A sheet-steel rain hat on a mower's oil separator is held by one M8 × 16 screw through its middle, and this piece gives that screw its thread. It is welded into the top of a steel tube with a 46 bore. The hat's sheet is 1.2 thick, and its flat underside must rest 5.8 above the tube's end. Vent holes in the tube begin 7 below that end and have to stay open. The hat comes off for cleaning and gets knocked by branches. Make 400 a year.

The piece has to close a tube, hold a thread and set a height, so I turn it in one from S235, which welds to the tube.

The disc is 45.6 across, 0.2 mm smaller all round than the bore, and 4 thick. Set flush with the tube's end, it stays 3 mm above the vents. A boss 26 across rises from it to 9.8 mm in all, which puts the hat at its 5.8. That face is broad enough to keep the hat from rocking on its single screw.

The M8 thread runs through the full 9.8 mm, more than the screw's own diameter, so it stands repeated undoing. The screw's end passes out below into free space. The boss's top edge and the disc's lower edge have a 0.5 mm chamfer; the lower one helps the disc into the tube. The disc's upper edge stays sharp for the weld.

The part in CadQuery (millimetres):

```python
"""Neck plug. Origin under the disc, 4 mm below the tube's end; z runs up toward the hat."""

import cadquery as cq

CANISTER_T = 1.2
SHELL_Z = 224
NECK_D = 50
NECK_WALL = 2
NECK_H = 51
HAT_Z = 282
PLUG_D, PLUG_T, PLUG_BOSS_D = NECK_D - 2 * NECK_WALL - 0.4, 4, 26  # welded into the neck, it carries the hat
PLUG_H = HAT_Z - CANISTER_T - SHELL_Z - NECK_H + PLUG_T

plug = (
    cq.Workplane("XY")
    .circle(PLUG_D / 2)
    .extrude(PLUG_T)
    .faces(">Z")
    .workplane()
    .circle(PLUG_BOSS_D / 2)
    .extrude(PLUG_H - PLUG_T)
    .edges("<Z or >Z")
    .chamfer(0.5)
    .faces(">Z")
    .workplane()
    .hole(2 * 4)
)

result = plug
```
